All the water that a pool cleaning robot pumps, about 69 L/min, rises through one flat filter, which must hold back sand of 0.2 mm. A plastic frame is moulded onto the filter's edge and crosses it with 6 mm bars, 73 to 85 mm apart. From the centre, with y rearward, the frame leaves room inside a symmetrical outline with corners at x 52, y −184; 84, −178; 190, −97; 190, 65; 139, 111; 90, 173; and 52, 184 mm. The frame needs a 5 mm grip on the edge. When clogged, the filter sees up to 0.03 bar of suction from above. It is rinsed by hand and lives in chlorinated water; 30,000 a year.

Sand of 0.2 mm calls for smaller openings, so I take a polyester fabric with 150 micrometre openings, 0.3 mm thick. Such fine cloth clogs soon if it is small, so it fills nearly the whole outline: about 0.1 m², through which 1.15 L/s rises at about 13 mm/s between the bars.

The edge stays 8 mm inside the room given. That leaves the frame solid plastic outside the cloth, and still lets it grip 5 mm all round. The sides are cut straight and the corners rounded, which suits a steel-rule die and leaves no points to fray.

The cloth lies on the underside of the bars, so suction presses it against them. The largest panel, about 68 × 93 mm at the rear, then takes 0.003 N/mm² × 6,300 mm² = 19 N. It needs no holes, since the moulded frame holds it everywhere.

The part in CadQuery (millimetres):

```python
"""Filter mesh."""

import cadquery as cq

END_Y = 184
RECESS_X = 190
# Right half of the outline: x, y, corner radius
PLAN_HALF = [(52, -END_Y, 120), (84, -178, 25), (RECESS_X, -97, 14), (RECESS_X, 65, 14), (139, 111, 150), (90, 173, 22), (52, END_Y, 80)]
MARGIN = 8
MESH_T = 0.3

points = [(x, y) for x, y, _ in PLAN_HALF]
points += [(-x, y) for x, y in reversed(points)]

# The whole outline, each pair of corners with its own radius
plan = cq.Workplane("XY").polyline(points).close().extrude(MESH_T)
for x, y, r in PLAN_HALF:
    plan = (
        plan.edges("|Z")
        .filter(lambda e: abs(abs(e.Center().x) - x) < 0.01 and abs(e.Center().y - y) < 0.01)
        .fillet(r)
    )

# The mesh sits inside the outline, with its radii following
mesh = (
    cq.Workplane("XY")
    .add(plan.faces("<Z").wires())
    .toPending()
    .offset2D(-MARGIN)
    .extrude(MESH_T)
)

result = mesh
```
